A six-axis robot arm stands on this part, which ties its first joint to the user's stand and lets the supply cable in. Heights are from the stand, angles from the cable side.
- Stand: four M8 screws on a 146 mm circle at 45°, 135°, 225° and 315°; 8 mm dowels on it at 90° and 270°.
- Joint flange: face at 44.5 mm, with a spigot 110.9 mm across and 5.1 mm high under a wider lip. Ten M4 screws on a 100 mm circle, every 30° from 15° except 165° and 345°, reach 7.8 mm down. A radial M3 screw at 180°, 2.2 mm above the face, fixes the angle.
- Cable socket: level, axis at 24 mm; 21 mm body, four M3 screws on a 26 mm square; its plug is 29 mm across.
- Inside: slack wires and an M3 earth screw.
- Load: 311 N m, tipping or twisting.
- Room: a 200 mm circle.
- 2,000 a year.

The foot has to turn a 311 N m tipping load into pull on four bolts. Two of them share it over 103 mm, so each sees about 1.5 kN. A gravity die casting in A356 suits the thick sections and 2,000 a year; sole, coupling and socket face are then machined.

The flange is 172 mm across and 22 mm high. Pockets 12 mm deep lighten it from below and leave ribs about 14 mm wide under bolts and dowels. The neck is thick enough for M4 threads 10.5 mm deep. A rim 5 mm high centres the spigot, and a 3.2 mm slot in it takes the locating screw.

The plug's lower edge hangs below the top of the flange, so a boss carries the socket out to 88 mm, past the flange's 86 mm radius. Behind it, a well about 80 mm across holds the slack wires and a small boss for the earth screw.

CAD program (build123d, mm):

```python
"""Foot."""

import math
from functools import cache
from build123d import *

SHOULDER_HEIGHT = 122
PITCH = {2: 0.4, 2.5: 0.45, 3: 0.5, 4: 0.7, 6: 1, 8: 1.25}
CLEAR = {2: 2.4, 2.5: 2.9, 3: 3.4, 4: 4.5, 8: 9}
EDGE_BREAK = 0.3  # of cut edges that a hand meets
RIM_DEPTH = 5  # of the rim that centres a flange
KEY_HEIGHT = 2.2
KEY_SLOT = 3.2
CAM_GAP = 1.7
RING_LAP = 0.5  # of the sliding ring on the housing's nose; pushed right back, it leaves the whole seam open for the spanner
LIP_GAP, LIP, LIP_STEP = 0.1, 0.8, 0.3  # a flange's lip: clear of the rim, its thickness, and the step that centres the sliding ring
SPANNER_LANE = 5
RING_TRACK = RIM_DEPTH + LIP_GAP + LIP  # from the coupling face
HEAD_SEAT = RING_TRACK + LIP_STEP  # the washers' tops
NOSE = LIP_STEP + SPANNER_LANE + RING_LAP  # of a housing: as long as the sliding ring
LINING = 0.5  # on each face of the brake wheel
BRAKE_SHIM = 0.5
PIN_GAP = 0.6
SOLENOID_DROP = 2.5  # of its bosses under the others
ENCODER_BOARD = 1
BOARD_GAP = 8


class Module:
    """The sizes that follow from those of a module."""

    def __init__(m):
        m.mouth = -m.front - NOSE
        m.face = m.mouth - SPANNER_LANE - HEAD_SEAT  # the output flange's face
        m.keyhole_plate = HEAD_SEAT - m.washer
        m.ring_r = m.band_r + 1.4  # outside of the sliding ring and of the lip that it runs on
        m.side = Plane((m.branch - RIM_DEPTH, 0, 0), x_dir=(0, 0, 1), z_dir=(1, 0, 0)).location  # the branch's face
        m.gear_front = m.face + m.flange_centre
        m.gear_back = m.gear_front + m.gear_length
        m.register_r = m.spline_r - 1  # the bore of the hat's brim
        m.cam_z = m.gear_front + CAM_GAP
        m.rib_front = m.gear_back + m.web
        m.seal_z = m.gear_back + 1
        m.spring_z = m.seal_z + m.seal_width + 0.5
        m.front_bearing = m.spring_z + m.wave_spring
        m.deck = m.rib_back + m.bearing_width + m.web  # top of the rear plate's bosses
        m.hub_top = m.rib_back + m.bearing_width + 2
        m.retainer_screw_r, m.retainer_r = m.bearing_r + 2.5, m.bearing_r + 6
        m.solenoid_z = m.deck - SOLENOID_DROP
        m.pin_z = m.solenoid_z + m.solenoid[2] / 2
        m.star_z = m.pin_z - m.star_thickness / 2
        m.guide_r = m.star_r + PIN_GAP
        m.lining_r = m.star_root - 1
        m.pressure_z = m.star_z + m.star_thickness + LINING
        m.shim_z = m.pressure_z + m.pressure_plate + m.brake_spring
        m.clip_z = m.shim_z + BRAKE_SHIM
        m.encoder_z = m.deck + m.spacer
        m.code_top = m.encoder_z - 1.5
        m.shaft_end = m.code_top - 4.5
        m.board_z = m.encoder_z + ENCODER_BOARD + BOARD_GAP
        m.post_top = m.deck + m.post
        m.plug_r = m.lead_r + 2.5  # of the motor's and the brake's plug
        m.rib_angles = [(k + 0.5) * 360 / m.ribs for k in range(m.ribs)]


class Large(Module):
    name = "Large"
    r, nose_r, branch_r, blend = 60, 59.2, 58, 3  # barrel, barrel ahead of its arched step, branch, fillet between them
    front, branch, bevel = 60.5, 68, 2
    step_z, arch, arch_lift = -62, 27.5, 5  # the step: under the branch, and how much higher on the flanks and on the back
    rim_z, cap_top, cap_r, cap_wall, cap_edge, cap_draft = 46, 78, 57.5, 2.5, 6, 2.5
    band_r, spigot_r, flange_centre = 57.2, 55.5, 10
    washer_d, washer = 8, 0.8  # a coupling screw's captive washer: ISO 10673, type S
    bolt, bolt_r, bolt_length, bolt_thread, keyhole, twist = 4, 50, 14, 10.5, 8.5, 8
    bolt_angles = (15, 45, 75, 105, 135, 195, 225, 255, 285, 315)
    face_angles = tuple(range(15, 360, 30))  # the branch's threads, which serve a flange or a collar
    boss = (6.2, 7.6)  # a screw boss's width at the ring and at the rim
    face_rings, face_rib, face_depth, face_turn, pocket_corner, window = (19, 41), 2.6, 32, 15, 1.8, 15
    # Strain-wave unit, hat type, size 25
    gear_r, spline_r, cup_r, gear_length, tooth_width, ratio = 55, 42.5, 31.5, 34, 10, 121
    gear_screw_r, gear_screw_length, flange_screw_r, flange_screw_length = 51, 35, 38.5, 12
    flange_screw_angles = tuple(angle for angle in range(0, 360, 18) if angle % 90)
    ribs, rib_width, rib_back, wall, web = 12, 6.8, 20, 4.8, 4
    stator_r, rotor_r, stack, end_turns = 47, 28, (-13, 9), 6
    shaft_r, shaft_bore, cam_seat_r, rotor_seat_r = 12.5, 15, 11, 14
    bearing, bearing_r, bearing_split, bearing_width, wave_spring, waves = "6805", 18.5, 14.4, 7, 1, 4
    seal_r, seal_width, clip_groove, clip = 16, 4, 11.95, 1.2  # circlip groove to DIN 471
    tube_r, tube_bore_r, hub_r, hub_screw_r, grommet_bore = 7, 5.5, 16, 12.6, 5.2
    star_r, star_root, star_thickness, star_teeth = 23, 19, 2, 4
    # 150 N on two linings of friction 0.3 to 0.4: the wheel slips at 1.35 to 1.8 N m. The joint holds 163 N m or more against 102 of weight,
    # and, driven back through a gear of 70%, takes 311 at most, under the gear's limit of 395
    brake_spring, brake_strip, brake_preload, brake_washer_r, shim_r = 1.3, 0.4, 0.8, 16.5, 17.5
    pressure_plate, tail_flat = 1.5, 1
    solenoid, solenoid_r, pin_d, stroke = (20, 16, 13), 30.5, 4, 3.2  # frame: long, wide, high
    guide, guide_bush_d = (6, 14), 7  # the lug that carries the brake pin: long, wide
    code_r, spacer_r, spacer, post, post_r, board_r = (13.5, 21), 32, 20, 40, 49, 52
    motor_code, output_code = (32, 1.5, "inner"), (32, 1.28, "outer")  # a disc's master track: pole pairs, pole width
    post_angles, plate_screw_angles = (45, 135, 225, 315), (75, 165, 255, 345)
    lead_r, lead_window, encoder_plug, socket_x, socket_y = 36, (15, 11), 335, 27, 5.5


LARGE = Large()
FOOT_R, FOOT_HEIGHT, NECK_R, FOOT_DRAFT = 86, 22, 59.5, 2
FOOT_BOLT_R, FOOT_BOLT_ANGLES, FOOT_DOWEL_ANGLES = 73, (45, 135, 225, 315), (90, 270)
FOOT_SPOT, FOOT_SPOT_DEPTH, FOOT_DOWEL = 18, 1.2, 8  # spot faces to DIN 974-1 for M8 bolts on ISO 7089 washers
FOOT_FACE = SHOULDER_HEIGHT + LARGE.face
FOOT_WELL_R, FOOT_FLOOR, FOOT_POCKET, FOOT_POCKET_R, FOOT_RIB = 40, 8, 12, (49, 78), 14
BOSS_END, BOSS_WIDTH, BOSS_TOP, BOSS_CORNER = 88, 38, 44, 3
EARTH_BOSS, EARTH_THREAD, INLET_THREAD = Pos(8, 18, FOOT_FLOOR + 6), 8.5, 7
INLET_Z = 24
INLET_BORE = 22
INLET_SCREWS = 26


def tan(degrees):
    return math.tan(math.radians(degrees))


def circle_of(r, angles, z=0, down=False):
    """Places round the z axis; with down, their own z points the other way."""
    return [Rot(0, 0, a) * Pos(r, 0, z) * Rot(180 * down, 0, 0) for a in angles]


def half_section(corners):
    """A sketch through (r, z) corners; a third number chamfers that corner, or rounds it if negative."""
    with BuildSketch(Plane.XZ) as sketch:
        Polygon(*[corner[:2] for corner in corners], align=None)
        for r, z, size in (corner for corner in corners if len(corner) == 3):
            vertex = sketch.vertices().sort_by_distance((r, z, 0))[0]
            chamfer(vertex, size) if size > 0 else fillet(vertex, -size)
    return sketch.sketch


def turned(corners):
    with BuildPart() as piece:
        revolve(half_section(corners), Axis.Z)
    return piece.part


def drill_depth(d, depth):
    """How deep the tap drill's full diameter goes under a thread of that depth."""
    return depth + 2 * PITCH[d]


@cache
def tapped(d, depth):
    """A blind tapped hole from z = 0 downward, with its core hole and drill point."""
    core, end = (d - PITCH[d]) / 2, drill_depth(d, depth)
    return turned([(0, 0), (0, -end - core * tan(20)), (core, -end), (core, -depth), (d / 2, -depth), (d / 2, 0)])


def broken_mouth(d):
    """The chamfer round a hole that opens at z = 0."""
    return turned([(0, 0), (0, -2 * EDGE_BREAK), (d / 2 - EDGE_BREAK, -2 * EDGE_BREAK), (d / 2 + EDGE_BREAK, 0)])


def coupling_recess(m):
    """What is cut from the fixed half of a coupling: the rim's face and bore, and the locating screw's slot."""
    with BuildPart() as cut:
        revolve(half_section([(0, 0), (m.spigot_r, 0), (m.spigot_r, RIM_DEPTH, 0.4), (m.r + 1, RIM_DEPTH),
                              (m.r + 1, RIM_DEPTH + 3), (0, RIM_DEPTH + 3)]), Axis.Z)
        with Locations((m.spigot_r + 2, 0, KEY_HEIGHT - KEY_SLOT / 2)):
            Box(6, KEY_SLOT, RIM_DEPTH, align=(Align.CENTER, Align.CENTER, Align.MIN))
    return cut.part


def foot_pockets():
    """Cored from below, between ribs that carry the bolts, the dowels and the boss"""
    with BuildPart() as pockets:
        with BuildSketch(Plane.XY.offset(-2)) as cells:
            Circle(FOOT_POCKET_R[1])
            Circle(FOOT_POCKET_R[0], mode=Mode.SUBTRACT)
            for angle in range(0, 180, 45):
                Rectangle(2 * FOOT_R, FOOT_RIB, rotation=angle, mode=Mode.SUBTRACT)
            Rectangle(FOOT_R, 2 * FOOT_RIB, align=(Align.MIN, Align.CENTER), mode=Mode.SUBTRACT)
            fillet(cells.vertices(), 5)
        extrude(amount=FOOT_POCKET + 2, taper=2 * FOOT_DRAFT)
        fillet(pockets.edges().group_by(Axis.Z)[-1], 2)
    return pockets.part


def boss_half(z):
    """Half the width of the socket's boss at that height."""
    return BOSS_WIDTH / 2 + (BOSS_TOP - z) * tan(FOOT_DRAFT)


@cache
def foot_casting(stock=0):
    top, lean = FOOT_FACE + RIM_DEPTH + stock, tan(FOOT_DRAFT)
    with BuildPart() as casting:
        revolve(half_section([(0, -stock), (FOOT_R + stock * lean, -stock), (FOOT_R - FOOT_HEIGHT * lean, FOOT_HEIGHT, -2),
                              (NECK_R + (top - stock - FOOT_HEIGHT) * lean, FOOT_HEIGHT, -2), (NECK_R - stock * lean, top),
                              (FOOT_WELL_R + (top - FOOT_FLOOR) * 2 * lean, top), (FOOT_WELL_R, FOOT_FLOOR, -5), (0, FOOT_FLOOR)]), Axis.Z)
        with BuildSketch(Plane.YZ.offset(NECK_R - 6)) as boss:
            Polygon(*[(side * boss_half(z), z) for side, z in ((-1, -stock), (1, -stock), (1, BOSS_TOP), (-1, BOSS_TOP))], align=None)
            fillet(boss.vertices().group_by(Axis.Y)[-1], BOSS_CORNER)
        extrude(amount=BOSS_END - NECK_R + 6 + 3 * stock)
        with Locations(EARTH_BOSS * Pos(0, 0, stock)):
            Cone(7, 6 - stock / 7, 7 + stock, align=(Align.CENTER, Align.CENTER, Align.MAX))
        add(foot_pockets(), mode=Mode.SUBTRACT)
        if stock:
            split(bisect_by=Plane((BOSS_END + stock, 0, BOSS_TOP), z_dir=(1, 0, lean)), keep=Keep.BOTTOM)
    return casting.part


INLET = Pos(BOSS_END, 0, INLET_Z) * Rot(0, 90, 0)
FOOT_COUPLING = Pos(0, 0, FOOT_FACE) * Rot(0, 0, 180)


def inlet_screws():
    return [Pos(x * INLET_SCREWS / 2, y * INLET_SCREWS / 2) for x in (1, -1) for y in (1, -1)]


def sole_edge():
    """The chamfer round the sole, which runs out as a shallow step under the socket's boss."""
    return [(FOOT_R - EDGE_BREAK, 0), (FOOT_R + EDGE_BREAK, 2 * EDGE_BREAK), (BOSS_END + 8, 2 * EDGE_BREAK)]


with BuildPart() as piece:
    add(foot_casting())
    revolve(half_section([*sole_edge(), (sole_edge()[-1][0], 0)]), Axis.Z, mode=Mode.SUBTRACT)
    for axis in (Axis.X, Axis.Z):  # round the boss's face and the neck's rim
        chamfer(piece.faces().filter_by(axis).sort_by(axis)[-1].outer_wire().edges(), EDGE_BREAK)
    with Locations(FOOT_COUPLING):
        add(coupling_recess(LARGE), mode=Mode.SUBTRACT)
        with Locations(*circle_of(LARGE.bolt_r, LARGE.bolt_angles)):
            add(tapped(LARGE.bolt, LARGE.bolt_thread), mode=Mode.SUBTRACT)
    with Locations(*circle_of(FOOT_BOLT_R, FOOT_BOLT_ANGLES, FOOT_HEIGHT)):
        CounterBoreHole(CLEAR[8] / 2, FOOT_SPOT / 2, FOOT_SPOT_DEPTH, FOOT_HEIGHT)
        add(broken_mouth(FOOT_SPOT), mode=Mode.SUBTRACT)
    with Locations(*circle_of(FOOT_BOLT_R, FOOT_DOWEL_ANGLES, FOOT_HEIGHT)):
        Hole(FOOT_DOWEL / 2)
        add(broken_mouth(FOOT_DOWEL), mode=Mode.SUBTRACT)
    with Locations(INLET):
        Hole(INLET_BORE / 2, BOSS_END - FOOT_WELL_R + 2)
        with Locations(*inlet_screws()):
            add(tapped(3, INLET_THREAD), mode=Mode.SUBTRACT)
    add(EARTH_BOSS * tapped(3, EARTH_THREAD), mode=Mode.SUBTRACT)

result = piece.part
```
